This part pulls a jaw of a toy gripper shut. It joins a pin on the hand-pulled slider, taken as the datum, to a pin on the jaw 25.7 mm above it; both pins are 7.7 mm over their corners and turn freely, and a child's hardest pull puts 26 N of tension between them. A second one hangs on a pin 17.5 mm to the side and always leans away from this one, the child's fingers pass 6.2 mm below the datum, and the jaw pin's heads stand 6.3 mm apart over this part and two other layers of 2 mm each. Children fit it themselves, so it should not matter which way round it goes; 40,000 a year.

The fingers leave 6.2 mm below the lower pin. An 8 mm hole takes 4 of that, so only 2.2 mm of wood can stand beyond it. That thin crown settles the grain: in laser-cut 2 mm three-ply the face grain runs across the link, so two of the three plies go round the end of each hole.

The core ply is left to carry the pull along the link. It has least wood beside the holes, 3.4 mm on each side. With a third of the thickness, it sees 26 / (2 × 3.4 × 0.67) = 5.7 MPa there, and 26 / (12 × 0.67) = 3.2 MPa in the 12 mm waist. Both are little for wood along its grain.

The ends are rounds of 15 mm, shifted 1.3 mm towards the middle. They keep 3.4 mm beside each hole and clear the neighbouring link by at least 2.5 mm. Radii of 5 mm blend them into the waist.

Both ends are alike, so the link fits either way round. The 2 mm sheet leaves 0.3 mm of end play under the pin heads.

The model, in FreeCAD:

```python
"""Link. Both ends are alike, so that it fits either way round."""

import math

import FreeCAD as App
import Part
from FreeCAD import Vector

sheet = 2  # as gauged: sheets are graded into lots within 0.03, and every slit, slot and grip follows the lot's thickness
pin_hole = 8
pivot_x, pivot_z = 26, 80.2
crank = 15  # from a jaw's pivot to its drive pin
open_angle = 43
slider_pin_pitch, slider_pin_z = 17.5, 65.5
link_width = 12
eye_width = 15  # of a link's ends
eye_crown = 2.2  # beyond the hole, as much as stays clear of the finger window
eye_blend = 5


def on_jaw(x, y, angle=open_angle):
    """Where a point of the right jaw lies on the frame, with the jaw open by angle."""
    c, s = math.cos(math.radians(angle)), math.sin(math.radians(angle))
    return pivot_x + x * c + y * s, pivot_z - x * s + y * c


slider_pin_x = slider_pin_pitch / 2
drive_x, drive_z = on_jaw(-crank, 0)
link_pitch = math.hypot(drive_x - slider_pin_x, drive_z - slider_pin_z)

eye_inset = (eye_width - pin_hole) / 2 - eye_crown
eye_radius = eye_width / 2

# Each blend touches the eye and the straight side of the link
blend_x = link_width / 2 + eye_blend
blend_angle = math.acos(blend_x / (eye_radius + eye_blend))
blend_y = eye_inset + (eye_radius + eye_blend) * math.sin(blend_angle)
touch_x = eye_radius * math.cos(blend_angle)
touch_y = eye_inset + eye_radius * math.sin(blend_angle)
mid_x = blend_x - eye_blend * math.cos(blend_angle / 2)
mid_y = blend_y - eye_blend * math.sin(blend_angle / 2)

side_x = link_width / 2
eye = [
    Part.Arc(Vector(-side_x, blend_y, 0), Vector(-mid_x, mid_y, 0), Vector(-touch_x, touch_y, 0)).toShape(),
    Part.Arc(Vector(-touch_x, touch_y, 0), Vector(0, eye_inset - eye_radius, 0), Vector(touch_x, touch_y, 0)).toShape(),
    Part.Arc(Vector(touch_x, touch_y, 0), Vector(mid_x, mid_y, 0), Vector(side_x, blend_y, 0)).toShape(),
]
other_eye = [e.rotated(Vector(0, link_pitch / 2, 0), Vector(0, 0, 1), 180) for e in eye]
right_side = Part.makeLine(Vector(side_x, blend_y, 0), Vector(side_x, link_pitch - blend_y, 0))
left_side = Part.makeLine(Vector(-side_x, link_pitch - blend_y, 0), Vector(-side_x, blend_y, 0))

plan = Part.Face(Part.Wire(eye + [right_side] + other_eye + [left_side]))
link = plan.extrude(Vector(0, 0, sheet))
for y in (0, link_pitch):
    link = link.cut(Part.makeCylinder(pin_hole / 2, sheet + 2, Vector(0, y, -1)))

result = link
Part.show(result)
```
